This part roofs a 54 g toy quadcopter and holds its motors. Datum: centre of the rotor square, floor z = 0, nose toward -y, in mm.

- Motors: cans 8.5 dia. x 20 at x, y = ±33, top face z = 31.2, inserted from below. Upward load 2.5 N (landing upside down), stall torque 5 mN m.
- A guard's collar squeezes each motor's holder from outside: flats facing ±x and ±y, 10.44 across at z = 31.2.
- A fork must pass over the motor's face from the hull side, through a notch 5 wide like the collar's.
- LEDs, 3 dia., stand 7.2 outboard of each motor.
- Circuit board: top face z = 25.5, screwed from below at (0, -1), 1.4 dia. x 5 through a latch 1.2 thick under the board, and at (0, 13), 1.2 dia. x 4.
- Leads along each arm to the board: two of 0.6 dia. from the motor, two (front) or three (rear) of 0.5 from the LED.
- Camera holder, 8 wide, to be backed from behind and above: centre of its back at (0, -20.8, 15), looking forward and 12° down.
- Power socket, 6.4 wide, 6.4 long and 3.4 high, glued into the tail: centre (0, 28.8), z = 21.9 to 25.3, mouth astern.
- Lower shell: joint at z = 22.3, dipping to 18.8 across the nose and to about 19.5 on each flank. Each arm has a bar 1 thick, underside z = 20.3, its hull-side face 10.9 inboard of the motor. Screws, 1.4 dia. x 5, come from below at (±12.9, 0.5), through tubes that seat this part at z = 17.
- 50,000 a year.

At 50,000 a year a mould pays, so the shell is injection moulded in ABS with 1 mm walls, and everything is shaped to open in two plates.

Each motor gets a socket of 10.5 mm outside and 8.46 mm at its gripping land. Four slots, 1.8 mm wide and down to z = 26.8, turn its top into fingers, so the collar's 0.06 mm squeeze reaches the can. Stall asks for only 5 / 4.25 = 1.2 N at the can's skin. The two inner fingers carry lips at z = 31.2 that take the upward load, with a 5 mm notch between them for the fork.

In each arm a hook 1 mm thick reaches 0.35 mm under the bar. A hole in the roof above it lets the mould form the barb without a slide.

The LEDs push into 2.96 mm sleeves. Bosses hang from the roof to the board's top face and to the flank screws, with pilots of 0.8 of the screw.

The part in build123d (millimetres):

```python
"""Upper shell."""

import functools
import math
from build123d import *

ROTOR_XY = 33  # the rotor axes stand on a 66 mm square
WALL, RIB = 1, 0.9
DRAFT, BOSS_DRAFT, PIN_DRAFT = 1.5, 1, 0.6
LEAD_IN = 0.3
SEAM_Z = 22.3
EDGE_R = 1.8
NOSE_ARCS = [(-1.5, -23.9, 4), (0, -13.1, 14), (13.4, -24.2, -3)]  # the two halves meet in a crease
WAIST_ARCS = [(22.5, -7.2, -7), (-24, 0, 40), (22.5, 7.2, -7)]
TAIL_ARCS = [(14.7, 25.3, -3), (-1.6, 17.8, 14), (0, 26, 6)]
ARM_NECK = (-12.5, 15.7, -12)  # along and across the arm, from the rotor axis
ARM_BULGE = (0, -5.9, 12)
ARM_TIP = (10.9, 0, 3)
CROWN_Y, CROWN_Z = 8, 31
NOSE_FALL = (36, 7.4, 2, 5, 20)  # run, drop and power of the crown line; half width of the flat and slope of the sides at its end
TAIL_FALL = (25, 6.4, 2.7, 5, 32)
CANOPY_FLAT, CANOPY_SIDE, CANOPY_RIDGE = 7.6, 39, 2  # at the crown: half width, and slopes in degrees
ARM_TOP_Z, ARM_FALL, ARM_FALL_FROM, ARM_CROWN_R = 26.4, 2.6, -16, 12
BLEND = 0.4
NOSE_SEAM = [(10.4, 18.8), (13.6, SEAM_Z)]  # x, z
FLANK_SEAM = [(-12, SEAM_Z), (-5.4, 19.3), (6.7, SEAM_Z)]  # y, z
FLANK_VENT = [(-5.6, 19.7), (-0.8, 17.3), (7, SEAM_Z - 0.1)]
SEAM_R, VENT_R, FLANK_REACH = 3, 6, 24
SEAM_GAP, SEAM_DEPTH = 0.2, 0.3  # the shadow line between the shells
INTAKE_X, INTAKE_Y, INTAKE_Z = 8.3, -18.5, 25.1
INTAKE_W, INTAKE_H, INTAKE_L, HOOD_LIP, HOOD_NOSE = 3.2, 1.2, 7, 0.4, 1.5
MOTOR_D = 8.5
MOTOR_TOP_Z = 31.2
SOCKET_D, SOCKET_SLOT_W, SOCKET_SLOT_Z = 10.5, 1.8, 26.8  # wall of 1 mm
SOCKET_GRIP, SOCKET_LAND_Z, SOCKET_MOUTH_D = 0.04, 30.2, 6.8  # the fingers grip near their tips, and two end in a lip that stops the motor
FORK_W = 5  # notch in socket and collar, through which the propeller tool gets under the hub
LAMP_S = 7.2
LAMP_D = 3
LAMP_FLANGE_H = 1
LAMP_H = 5.2
LAMP_TOP_Z = 27.4
BAR_S = -10.9
BAR_Z = 20.3
HOOK_T, HOOK_W, HOOK_BARB, HOOK_H, HOOK_PLAY, HOOK_HOLE_L = 1, 1.8, 0.35, 1, 0.05, 2.1
HOOK_RAMP = 30  # the barb's slope takes up the play and lets go in a crash
COMBS_S, COMB_T, COMB_SLOT_Z, COMB_PINCH = (-14.5, -7.8), 1.75, 24.4, 0.1
MOTOR_WIRE = 0.6
SIGNAL_WIRE = 0.5
LENS_D, LENS_L, LENS_Y, LENS_Z, LENS_TILT, LENS_SUNK = 8, 4.5, -25.4, 14, 12, 0.2
LENS_PLAY = 0.05
LENS_SHOULDER = 3.4  # height of the holder's square shoulders over the axis
LENS_RIB_X, LENS_RIB_Y, LENS_RIB_FOOT, LENS_RIB_TOE = 2.8, -18.4, 2.4, 1.8  # two ribs reach down behind the holder and forward over it
SHELL_SCREW_D, SHELL_SCREW_L = 1.4, 5
FLANK_SCREW = (12.9, 0.5)
BOSS_Z = 17
BOSS_CORED_Z = 24.1
BOSS_D = 3.2
BOARD_SCREW_D, BOARD_SCREW_L, TIP_ROOM = 1.2, 4, 0.5
LATCH_SCREW, BOARD_SCREW = (0, -1), (0, 13)  # both hold the flight board
COLLAR_D = 12.1
COLLAR_TOP_Z = 32
BOARD_T = 0.8
FLIGHT_Z = 24.7
FLIGHT_W = 20.4
BOARD_RESTS_Y = (-8.6, 16)
BOARD_REST_W = 0.7
LATCH_T = 1.2
POWER_SOCKET, POWER_Y, POWER_Z = (6.4, 3.2, -3.2, 3.4), 28.8, 21.9  # BT2.0, fixed in the tail: width, back, mouth, height
POWER_PIN_L = 1.8
GLUE_GAP = 0.05
FAR = 60  # how far cutters reach
UP = (Align.CENTER, Align.CENTER, Align.MIN)
ARMS = [Location((ROTOR_XY, end * ROTOR_XY), end * 45) for end in (-1, 1)]  # front and rear left; x runs outward along the arm
LENS_PLANE = Plane(Pos(0, LENS_Y, LENS_Z) * Rot(90 + LENS_TILT, 0, 0))
LENS_BACK = LENS_PLANE.offset(-LENS_SUNK - LENS_L)
INTAKE_PLANE = Plane((INTAKE_X, INTAKE_Y, INTAKE_Z), x_dir=(1, 0, 0), z_dir=(0, -1, 0))
LAMP_Z = LAMP_TOP_Z - LAMP_H
LATCH_Z = FLIGHT_Z - LATCH_T
POWER_BACK_Y, POWER_TOP_Z = POWER_Y - POWER_SOCKET[1], POWER_Z + POWER_SOCKET[3]


def slope(degrees):
    return math.tan(math.radians(degrees))


def at_z(z):
    return Plane.XY.offset(z)


def slab(x0, x1, y0, y1, z0, z1):
    return Solid.make_box(x1 - x0, y1 - y0, z1 - z0, Plane((x0, y0, z0)))


def pin(d, z0, z1, draft=PIN_DRAFT):
    """A round of diameter d at z0 that widens toward z1."""
    return Solid.make_cone(d / 2, d / 2 + abs(z1 - z0) * slope(draft), abs(z1 - z0), Plane((0, 0, z0), z_dir=(0, 0, z1 - z0)))


def drafted(face, z0, z1, draft):
    """A face of the XY plane, raised or sunk from z0 to z1, narrowing on the way."""
    block = Solid.extrude_taper(face if face.normal_at().Z > 0 else -face, (0, 0, abs(z1 - z0)), draft)
    return (block if z1 > z0 else block.mirror(Plane.XY)).translate((0, 0, z0))


def rib(x0, x1, y0, y1, z0, z1):
    """A rib with its draft, of the given size at its free end z1."""
    more = abs(z1 - z0) * slope(PIN_DRAFT)
    return drafted(Face.make_rect(x1 - x0 + 2 * more, y1 - y0 + 2 * more, Plane(((x0 + x1) / 2, (y0 + y1) / 2, 0))), z0, z1, PIN_DRAFT)


def belt(arcs, inset=0):
    """The face inside an anticlockwise chain of arcs and their common tangents."""
    wheels = [(Vector(x, y), r - inset) for x, y, r in arcs]
    spans = []
    for (a, ra), (b, rb) in zip(wheels, wheels[1:] + wheels[:1]):
        out = (b - a).normalized().rotate(Axis.Z, -math.degrees(math.acos((ra - rb) / (b - a).length)))
        spans.append((a + out * ra, b + out * rb))
    edges = []
    for (start, end), (following, _) in zip(spans, spans[1:] + spans[:1]):
        edges += [Edge.make_line(start, end), Edge.make_tangent_arc(end, end - start, following)]
    return Face(Wire(edges))


def blend(heights, width):
    """The highest of several surfaces, with rounded valleys between them."""
    top = max(heights)
    return top + width * math.log(sum(math.exp((h - top) / width) for h in heights))


def arch(width, height, legs):
    """Half an ellipse on straight legs."""
    with BuildSketch() as shape:
        with BuildLine():
            EllipticalCenterArc((0, 0), width / 2, height, start_angle=0, arc_size=180)
            Polyline((-width / 2, 0), (-width / 2, -legs), (width / 2, -legs), (width / 2, 0))
        make_face()
    return shape.sketch


def left_side():
    """The shells are symmetric: each is built for x > 0 and mirrored."""
    return slab(0, FAR, -FAR, FAR, -5, 40)


def shell_plan(inset):
    """The plan's left half, closed a little beyond the middle."""
    flank = [ARM_NECK, ARM_BULGE]
    arm = [(s, -t, r) for s, t, r in flank] + [ARM_TIP] + flank[::-1]
    front, rear = ([(*tuple((place * Pos(s, t)).position)[:2], r) for s, t, r in arm] for place in ARMS)
    return belt(NOSE_ARCS + front + WAIST_ARCS + rear + TAIL_ARCS + [(-2, 0, 6)], inset)


@functools.cache
def over_seam(vent=False):
    """All that lies above the rim of the upper shell or, with the flank vent, above that of the lower one."""
    split_y, top = FLANK_SEAM[0][0] - 2, left_side().bounding_box().max.Z
    with BuildSketch() as crescent:
        Polygon(*FLANK_VENT, (0, SEAM_Z), align=None)
        fillet(crescent.vertices().sort_by(Axis.Y)[0], VENT_R)
    with BuildPart() as above:
        with BuildSketch(Plane.XZ.offset(-split_y)) as nose:
            Polygon((0, NOSE_SEAM[0][1]), *NOSE_SEAM, (FAR, SEAM_Z), (FAR, top), (0, top), align=None)
            fillet(nose.vertices().filter_by_position(Axis.X, 1, FAR - 1), SEAM_R)
        extrude(amount=FAR + split_y)
        with BuildSketch(Plane.YZ) as flank:
            Polygon((split_y, SEAM_Z), *FLANK_SEAM, (FAR, SEAM_Z), (FAR, top), (split_y, top), align=None)
            fillet(flank.vertices().filter_by_position(Axis.X, split_y + 1, 0), SEAM_R)
            if vent:
                add(crescent.sketch)
        extrude(amount=FLANK_REACH)
        add(slab(FLANK_REACH, FAR, split_y, FAR, SEAM_Z, top))
    return above.part


@functools.cache
def over_rim():
    """All that lies above the upper shell's rim, whose outer edge stands clear of the lower shell."""
    land = Solid.extrude(shell_plan(SEAM_DEPTH), (0, 0, CROWN_Z))
    return over_seam().translate((0, 0, SEAM_GAP)) + (over_seam() & land)


def deck_z(x, y):
    """Height of the upper shell's top."""
    x = math.hypot(x, 0.5)
    run, drop, power, end_flat, end_side = NOSE_FALL if y < CROWN_Y else TAIL_FALL
    share = abs(y - CROWN_Y) / run
    flat = CANOPY_FLAT + (end_flat - CANOPY_FLAT) * share**2
    side = CANOPY_SIDE + (end_side - CANOPY_SIDE) * min(share, 1.2) ** 2
    canopy = CROWN_Z - drop * share**power - slope(CANOPY_RIDGE) * x - slope(side) * blend((0, x - flat), BLEND)
    along, across = (x + abs(y) - 2 * ROTOR_XY) / math.sqrt(2), (x - abs(y)) / math.sqrt(2)
    crown_r = ARM_CROWN_R + blend((0, ARM_NECK[0] - along), 2) / 2
    arm = ARM_TOP_Z - slope(ARM_FALL) * blend((0, along - ARM_FALL_FROM), 3) - across**2 / (2 * crown_r)
    return blend((canopy, arm, BOSS_Z), BLEND)


@functools.cache
def dome(depth):
    """The upper body, solid, at that depth under its skin."""
    def height(x, y):
        return deck_z(x, y) - depth * math.hypot(1, deck_z(x + 0.5, y) - deck_z(x - 0.5, y), deck_z(x, y + 0.5) - deck_z(x, y - 0.5))

    across, along = [*range(-10, 16, 2), *range(16, 47, 3)], range(-46, 47, 2)
    deck = Shell.make_loft([Wire([Edge.make_spline([(x, y, height(x, y)) for x in across], parameters=across)]) for y in along]).face()
    low = LENS_Z - LENS_D / 2 - depth
    walls = drafted(shell_plan(depth - (SEAM_Z - low) * slope(DRAFT)), low, CROWN_Z + 2, DRAFT)
    body = min(walls.split(deck, Keep.BOTH), key=lambda piece: piece.center().Z).solid()
    top = body.faces().filter_by(GeomType.BSPLINE)[0]
    return body.fillet(EDGE_R - depth, top.edges()) & left_side()


@functools.cache
def upper_skin():
    """The upper body with its motor sockets and intake hood."""
    with BuildPart() as skin:
        add(dome(0))
        with Locations(*ARMS):
            add(pin(SOCKET_D - 2 * (COLLAR_TOP_Z - MOTOR_TOP_Z) * slope(BOSS_DRAFT), COLLAR_TOP_Z, SEAM_Z, BOSS_DRAFT))
        loft([INTAKE_PLANE.offset(-back) * arch(INTAKE_W + 2 * thick, INTAKE_H + thick, 1.5) for back, thick in ((0, HOOD_LIP), (HOOD_NOSE, WALL), (INTAKE_L, WALL))], ruled=True)
    return skin.part


def fork_notch():
    """Open toward the hull, down to the motor's face."""
    return rib(-COLLAR_D, 0, -FORK_W / 2, FORK_W / 2, COLLAR_TOP_Z + 1, MOTOR_TOP_Z)


@functools.cache
def upper_openings():
    """What is sunk into the upper shell from above."""
    with BuildPart() as arm:
        with BuildSketch(at_z(BAR_Z - 2)) as hole:  # frees the barb of the hook, and forms its slope
            with Locations((BAR_S - HOOK_PLAY, 0)):
                Rectangle(HOOK_HOLE_L, HOOK_W + 0.2, align=(Align.MIN, Align.CENTER))
            fillet(hole.vertices().group_by(Axis.X)[-1], HOOK_W / 2)
        extrude(amount=ARM_TOP_Z - BAR_Z + 3, taper=-BOSS_DRAFT)
        split(bisect_by=Plane((BAR_S, 0, BAR_Z), z_dir=(slope(HOOK_RAMP), 0, 1)))
        add([pin(SOCKET_MOUTH_D, MOTOR_TOP_Z, COLLAR_TOP_Z + 1), fork_notch()])  # these leave a lip on the two inner fingers
        add(slab(0, SOCKET_D, -SOCKET_D, SOCKET_D, MOTOR_TOP_Z, COLLAR_TOP_Z + 1))
        for turn in (0, 90):  # slots that let the collar close the socket
            add(rib(-SOCKET_D / 2 - 0.3, SOCKET_D / 2 + 0.3, -SOCKET_SLOT_W / 2, SOCKET_SLOT_W / 2, COLLAR_TOP_Z + 1, SOCKET_SLOT_Z), rotation=(0, 0, turn))
        with Locations((LAMP_S, 0, LAMP_Z + LAMP_FLANGE_H / 2)):
            Cylinder(LAMP_D / 2 - 0.02, LAMP_TOP_Z - LAMP_Z - 1, align=UP)
    with BuildPart() as openings:
        with Locations(*ARMS):
            add(arm.part)
        with BuildSketch(at_z(INTAKE_Z)):  # the trough that leads into the intake
            with Locations((INTAKE_X, INTAKE_Y + 0.1)):
                Rectangle(INTAKE_W + 0.2, INTAKE_L, align=(Align.CENTER, Align.MAX))
        extrude(amount=3, taper=-20)
    return openings.part


def screw_boss(screw_d, z, cored_z):
    """A boss that hangs from the roof down to z. Its pilot is 0.8 of the thread-forming screw at the middle of the thread."""
    pilot = 0.8 * screw_d - 2 * (cored_z - z - 1.2 * screw_d) * slope(BOSS_DRAFT)
    with BuildPart() as boss:
        add(pin(BOSS_D, z, CROWN_Z + 1, BOSS_DRAFT))
        chamfer(boss.edges().sort_by(Axis.Z)[0], LEAD_IN)
        add(pin(pilot, cored_z, z, BOSS_DRAFT), mode=Mode.SUBTRACT)
    return boss.part


def motor_bore():
    """Takes the 8.5 mm can from below, up to the lips."""
    land, clear = (MOTOR_D - SOCKET_GRIP) / 2, MOTOR_D / 2 + 0.03
    with BuildPart() as bore:
        with BuildSketch(Plane.XZ):
            Polygon((0, SEAM_Z), (clear + (SOCKET_LAND_Z - SEAM_Z) * slope(BOSS_DRAFT), SEAM_Z), (clear, SOCKET_LAND_Z - LEAD_IN), (land, SOCKET_LAND_Z),
                    (land - (MOTOR_TOP_Z - SOCKET_LAND_Z) * slope(BOSS_DRAFT), MOTOR_TOP_Z), (0, MOTOR_TOP_Z), align=None)
        revolve(axis=Axis.Z)
    return bore.part


def comb(s):
    """A rib across the arm, with a slot for a pair of leads on each side."""
    with BuildPart() as teeth:
        add(rib(s - RIB / 2, s + RIB / 2, -SOCKET_D / 2, SOCKET_D / 2, ARM_TOP_Z, SEAM_Z + SEAM_GAP))
        for t, lead in ((COMB_T, MOTOR_WIRE), (-COMB_T, SIGNAL_WIRE)):
            half = lead - COMB_PINCH / 2
            with BuildSketch(Plane.YZ.offset(s)):
                side = [(half + LEAD_IN, SEAM_Z), (half + 0.02, SEAM_Z + 3 * LEAD_IN), (half, COMB_SLOT_Z)]
                Polygon(*[(t + w, z) for w, z in side], *[(t - w, z) for w, z in side[::-1]], align=None)
            extrude(amount=RIB, both=True, mode=Mode.SUBTRACT)
    return teeth.part


def lens_rib():
    """Bears on the lens holder's back, above and below its axis, and on its shoulder."""
    over = LENS_SHOULDER + LENS_PLAY
    foot, corner, toe = (LENS_BACK.from_local_coords((0, up, ahead)) for up, ahead in ((-LENS_RIB_FOOT, -LENS_PLAY), (over, -LENS_PLAY), (over, LENS_RIB_TOE)))
    with BuildPart() as blade:
        with BuildSketch(Plane.YZ):
            Polygon((foot.Y + LEAD_IN / 2, foot.Z - LEAD_IN), (LENS_RIB_Y + 1, foot.Z - LEAD_IN), (LENS_RIB_Y + 1, CROWN_Z), (toe.Y - LEAD_IN, CROWN_Z),
                    (toe.Y, toe.Z), (corner.Y, corner.Z), (foot.Y, foot.Z), align=None)
        extrude(amount=LENS_D)
        add(rib(LENS_RIB_X - RIB / 2, LENS_RIB_X + RIB / 2, LENS_Y, LENS_RIB_Y, CROWN_Z, foot.Z - 1), mode=Mode.INTERSECT)
    return blade.part


def power_seat():
    """The room of the power socket, out through the tail."""
    half = POWER_SOCKET[0] / 2 + GLUE_GAP
    return rib(-half, half, POWER_BACK_Y, POWER_Y + POWER_SOCKET[0], POWER_Z, POWER_TOP_Z) & left_side()


@functools.cache
def upper_hollow():
    """The room under the upper shell, between its bosses, seats, combs and hooks."""
    hook_s, hook_z = BAR_S - HOOK_PLAY, BAR_Z - HOOK_H
    with BuildPart() as arm:
        with BuildSketch(Plane.XZ):  # hook
            Polygon((hook_s - HOOK_T, hook_z), (hook_s - 0.1, hook_z), (BAR_S + HOOK_BARB, BAR_Z - HOOK_BARB), (BAR_S + HOOK_BARB, BAR_Z + 0.2),
                    (hook_s, BAR_Z + 0.2), (hook_s, ARM_TOP_Z), (hook_s - HOOK_T - 0.3, ARM_TOP_Z), align=None)
        extrude(amount=HOOK_W, both=True)
        add(rib(BAR_S - 2, BAR_S + 1, -HOOK_W / 2, HOOK_W / 2, ARM_TOP_Z, hook_z), mode=Mode.INTERSECT)
        with BuildSketch(at_z(LAMP_Z + LAMP_FLANGE_H)):  # seat of the lamp's flange
            with Locations((LAMP_S - 1, 0)):
                SlotCenterToCenter(2, LAMP_D + 2 * WALL)
        extrude(amount=3)
        add([comb(s) for s in COMBS_S])
    cheek_x = POWER_SOCKET[0] / 2 + GLUE_GAP
    with BuildPart() as inside:
        add(rib(-RIB / 2, RIB / 2, POWER_BACK_Y - POWER_PIN_L, POWER_Y + POWER_SOCKET[0], CROWN_Z, SEAM_Z + SEAM_GAP))  # backs the power socket, between its pins
        add(rib(cheek_x - 0.1, cheek_x + WALL, POWER_BACK_Y + 0.1, POWER_Y + POWER_SOCKET[0], CROWN_Z, SEAM_Z + SEAM_GAP))
        for y in BOARD_RESTS_Y:
            add(rib(FLIGHT_W / 2 - BOARD_REST_W, FLANK_SCREW[0], y - RIB / 2, y + RIB / 2, CROWN_Z, FLIGHT_Z + BOARD_T))
        with Locations(*ARMS):
            add(arm.part)
        add(slab(INTAKE_X - 3, INTAKE_X + 3, INTAKE_Y - 4, INTAKE_Y, INTAKE_Z - WALL, CROWN_Z))  # floor of the intake
        add(lens_rib())
        with Locations(FLANK_SCREW):
            add(screw_boss(SHELL_SCREW_D, BOSS_Z, BOSS_CORED_Z))
        with Locations(LATCH_SCREW):
            add(screw_boss(SHELL_SCREW_D, FLIGHT_Z + BOARD_T, LATCH_Z + SHELL_SCREW_L + TIP_ROOM))
        with Locations(BOARD_SCREW):
            add(screw_boss(BOARD_SCREW_D, FLIGHT_Z + BOARD_T, FLIGHT_Z + BOARD_SCREW_L + TIP_ROOM))
    with BuildPart() as hollow:
        add(dome(WALL))
        extrude(INTAKE_PLANE * arch(INTAKE_W, INTAKE_H, 3), amount=1 - INTAKE_L)
        add(left_side() - over_rim())
        add(inside.part, mode=Mode.SUBTRACT)
        with Locations(*ARMS):
            add(motor_bore())
        add(power_seat())
    return hollow.part


with BuildPart() as shell:
    add(upper_skin())
    add(upper_openings(), mode=Mode.SUBTRACT)
    add(upper_hollow(), mode=Mode.SUBTRACT)
    mirror(about=Plane.YZ)

result = shell.part
```
